Motor leads lie in a channel along the underside of a toy quadcopter's arm, and something has to close it, flush with the arm. Measure x from the arm's hinge axis and z up from the underside of its root, in mm.

The arm offers:
- a root ring of 5.5 radius;
- a channel, at its mouth 2.92 wide to x 18.2, widening to 6.67 at x 22.2 and 6.63 from x 70 on;
- an underside at z 0 to x 17.6, −2.6 at x 21.6, −0.8 from x 70 on;
- a round opening, 17.2 diameter at its mouth, at x 82, with ribs inside that end at z 0.2;
- two bosses with pilots for 1.4 screws: x 31, ending at z 0.05, and x 64, ending at z 1.3.

The root turns 0.1 above a fixed face, so nothing may hang below z 0 up to x 17. Screw heads, 2.7 across and 1.15 high, must not stand proud. Left and right arms are alike here. Yearly need: 200,000.

Since both arms have the same channel, I make the cover symmetrical about its length, and one mould serves both sides.

It is an ABS strip 1 mm thick that follows the bends of the arm's underside and ends in a disc under the motor. ABS moulds this bent shape with its screw wells in one shot. The strip starts at x 5.8, clear of the ring, and stays level with the root, 0.1 mm above the face below. Held by its screws alone it could still rub there, as this end would be free for 23 mm up to the first screw's boss. Even if it were 6.4 mm wide all the way, its stiffness would be 3 × 2,200 × 0.533 / 23³ = 0.29 N/mm, so a lead that presses on the tip with 0.03 N would close the gap. So at assembly a drop of ABS cement on each edge at x 8 to 12 joins the strip to the arm, which is ABS too, and leaves only 2.2 mm free at the tip. The strip is held flush with the root until the cement sets. Cement that swells out below z 0 must be wiped off while wet, as a bead 0.1 mm high would rub too. The price is that whoever opens the channel to change a motor must cut both joints, and cement them again afterwards.

Its edges stand 0.11 to 0.14 mm from the channel's sides at the mouth. The disc is 16.9 mm across and bears on the ribs, which keeps it from being pushed in.

At each screw the strip thickens into a 4.9 mm boss that meets the arm's boss. The head seats 1.3 mm deep, so the 1.15 mm head lies just under the surface.

CAD program (build123d, mm):

```python
"""Front arm cover. At assembly its edges are cemented to the arm at x 8 to 12."""

import math
from collections import namedtuple
from build123d import *

THIN = 1.0  # thickness of the strip and the disc
DRAFT = 1.0
FINE_DRAFT = 0.6  # ribs, bores and bosses
PLAY = 0.1
SIDES = (1, -1)
Screw = namedtuple("Screw", "d head head_h pilot clear well boss")
SMALL_SCREW = Screw(1.4, 2.7, 1.15, 1.1, 1.6, 3.0, 3.0)  # thread-forming
FRONT_SEAM_Z = 33.2
NECK_H = 6.9
CHANNEL_HALF, NECK_CHANNEL_HALF, CHANNEL_LAG = 3.35, 1.5, 0.6  # narrow in the neck, which bears the knocks
RING_R = 5.5
CUP_IN = 8.5
CUP_H = 9.9
Arm = namedtuple("Arm", "pivot heading fold length cup_top beam")
FRONT = Arm((24, -20.6, FRONT_SEAM_Z + PLAY), -30, 114, 82, 9.1, [(17.6, 0, 6.4, NECK_H, 0.5), (21.6, -2.6, 7.3, 10.6, 2.1), (70, -0.8, 9.2, 12.5, 2.1)])
COVER_SCREW_X, COVER_SCREW_BACK, COVER_SEAT = 31, 18, 1.3  # from the hinge and from the motor
STUB_TOP, STUB_TIP = (7, 6), (4.8, 4.4)
FOOT_DISC_H, FOOT_SCREW_R, FOOT_SCREW_ANGLE = 1.6, 6.4, 80  # not used here: for the rear arms' covers, whose disc carries a landing stub and takes two screws


def lean(height, draft=DRAFT):
    return height * math.tan(math.radians(draft))


def polar(r, angle, centre=(0, 0)):
    return centre[0] + r * math.cos(math.radians(angle)), centre[1] + r * math.sin(math.radians(angle))


def inset(points, by):
    """An anticlockwise polygon with every side moved inward."""
    moved = []
    for a, b, c in zip(points[-1:] + points[:-1], points, points[1:] + points[:1]):
        n, m = (Vector(p[1] - q[1], q[0] - p[0]).normalized() for p, q in ((a, b), (b, c)))
        step = (n + m) * (by / (1 + n.dot(m)))
        moved.append((b[0] + step.X, b[1] + step.Y))
    return moved


def blended(corners, blends):
    """A closed outline whose corners are rounded over the given lengths."""
    corners, turns = [Vector(c) for c in corners], []
    for k, (b, blend) in enumerate(zip(corners, blends)):
        ends = []
        for j in (k - 1, (k + 1) % len(corners)):
            way = corners[j] - b
            ends.append(b + way.normalized() * blend * min(1, 0.94 * way.length / (blend + blends[j])))
        turns.append((ends[0], ends[0] + (b - ends[0]) * 0.58, ends[1] + (b - ends[1]) * 0.58, ends[1]))
    return Wire([edge for turn, after in zip(turns, turns[1:] + turns[:1]) for edge in (Edge.make_bezier(*turn), Edge.make_line(turn[3], after[0]))])


def slab(points, z0, z1, draft=0.0):
    """A polygon in plan at z0, raised or sunk to z1 and narrowing on the way."""
    area = sum(a[0] * b[1] - a[1] * b[0] for a, b in zip(points, points[1:] + points[:1]))
    points = points if area > 0 else points[::-1]
    rings = [[(x, y, z) for x, y in inset(points, by)] for z, by in ((z0, 0), (z1, lean(abs(z1 - z0), draft)))]
    walls = [[a, b, d, c] for a, b, c, d in zip(rings[0], rings[0][1:] + rings[0][:1], rings[1], rings[1][1:] + rings[1][:1])]
    return Solid(Shell([Face(Wire.make_polygon(corners)) for corners in rings + walls])).fix()


def turned(profile, at=(0, 0, 0), axis=(0, 0, 1)):
    """Points (radius, height) revolved about an axis."""
    return Solid.revolve(Face(Wire.make_polygon([(r, 0, h) for r, h in profile])), 360, Axis.Z).moved(Plane(at, z_dir=axis).location)


def boss(x, y, root, tip, d, lead_in=0.0, draft=FINE_DRAFT):
    """A round boss or core pin, d across at its tip and wider by the draft at its root."""
    high = abs(tip - root)
    end = [(d / 2, high - lead_in), (d / 2 - lead_in, high)] if lead_in else [(d / 2, high)]
    return turned([(0, 0), (d / 2 + lean(high, draft), 0), *end, (0, high)], (x, y, root), (0, 0, tip - root))


def bore(at, axis, d, depth, lead_in=0.25, draft=0.0):
    """A hole with a lead-in, from its mouth along the axis; d holds halfway down."""
    wide, narrow = d / 2 + lean(depth / 2, draft), d / 2 - lean(depth / 2, draft)
    mouth = [(wide + lead_in, 0), (wide, lead_in)] if lead_in else [(wide, 0)]
    return turned([(0, 0), *mouth, (narrow, depth), (0, depth)], at, axis)


def screw_well(x, y, mouth, seat, end, screw):
    """The well for a screw's head from mouth to seat, and its clearance hole on to end."""
    deep, through = abs(seat - mouth), abs(end - mouth)
    return turned([(0, 0), (screw.well / 2 + lean(deep, FINE_DRAFT), 0), (screw.well / 2, deep), (screw.clear / 2, deep), (screw.clear / 2, through), (0, through)], (x, y, mouth), (0, 0, seat - mouth))


def stack(levels, blends):
    """A ruled loft through outlines in plan, each at its height."""
    return Solid.make_loft([blended([(x, y, z) for x, y in outline], blends) if blends else Wire.make_polygon([(x, y, z) for x, y in outline]) for outline, z in levels], ruled=True)


def beam_rows(arm):
    return [(0, *arm.beam[0][1:]), *arm.beam, (arm.length - 6, *arm.beam[-1][1:])]


def underside(arm, x):
    rows = beam_rows(arm)
    a, b = next((a, b) for a, b in zip(rows, rows[1:]) if x <= b[0])
    return a[1] + (b[1] - a[1]) * (x - a[0]) / (b[0] - a[0])


def cover_screws(arm):
    return [(x, underside(arm, x) + COVER_SEAT) for x in (COVER_SCREW_X, arm.length - COVER_SCREW_BACK)]


def foot_screws(arm):
    return [polar(FOOT_SCREW_R, side * FOOT_SCREW_ANGLE, (arm.length, 0)) for side in SIDES]


def cover_line(arm):
    """The underside of an arm from its ring to its motor's axis."""
    return [(RING_R + 0.3, 0), *(row[:2] for row in arm.beam), (arm.length, arm.cup_top - CUP_H)]


arm = FRONT
stubbed = False

line, bottom = cover_line(arm), arm.cup_top - CUP_H
with BuildPart() as cover:
    with BuildSketch(Plane.XZ):
        Polygon(*line, *[(x, z + THIN + (0.1 if 0 < k < len(line) - 2 else 0)) for k, (x, z) in enumerate(line)][::-1], align=None)
    extrude(amount=CHANNEL_HALF, both=True)
    neck, root = (row[0] + CHANNEL_LAG for row in arm.beam[:2])
    plan = [(0, NECK_CHANNEL_HALF), (neck, NECK_CHANNEL_HALF), (root, CHANNEL_HALF), (arm.length + 1, CHANNEL_HALF)]
    add(slab(inset([(x, -y) for x, y in plan] + plan[::-1], 1.5 * PLAY), -10, 10), mode=Mode.INTERSECT)
    add(bore((arm.length, 0, bottom), (0, 0, 1), 2 * (CUP_IN - 0.05), FOOT_DISC_H if stubbed else THIN, 0))
    for x, seat in cover_screws(arm):
        add(boss(x, 0, seat - 0.8, seat + THIN, SMALL_SCREW.well + 1.9))
        add(screw_well(x, 0, seat - COVER_SEAT - 0.3, seat, seat + THIN, SMALL_SCREW), mode=Mode.SUBTRACT)
    if stubbed:
        outline = lambda w, d: [(arm.length + x * w / 2, y * d / 2) for x, y in ((1, -1), (1, 1), (-1, 1), (-1, -1))]
        add(stack([(outline(*STUB_TIP), -arm.pivot[2]), (outline(*STUB_TOP), bottom)], [0.8] * 4))
        add(boss(arm.length, 0, bottom + FOOT_DISC_H, 2.4 - arm.pivot[2], 2.3, draft=4), mode=Mode.SUBTRACT)
        add([bore((x, y, bottom), (0, 0, 1), SMALL_SCREW.clear, FOOT_DISC_H, 0) for x, y in foot_screws(arm)], mode=Mode.SUBTRACT)

result = cover.part
```
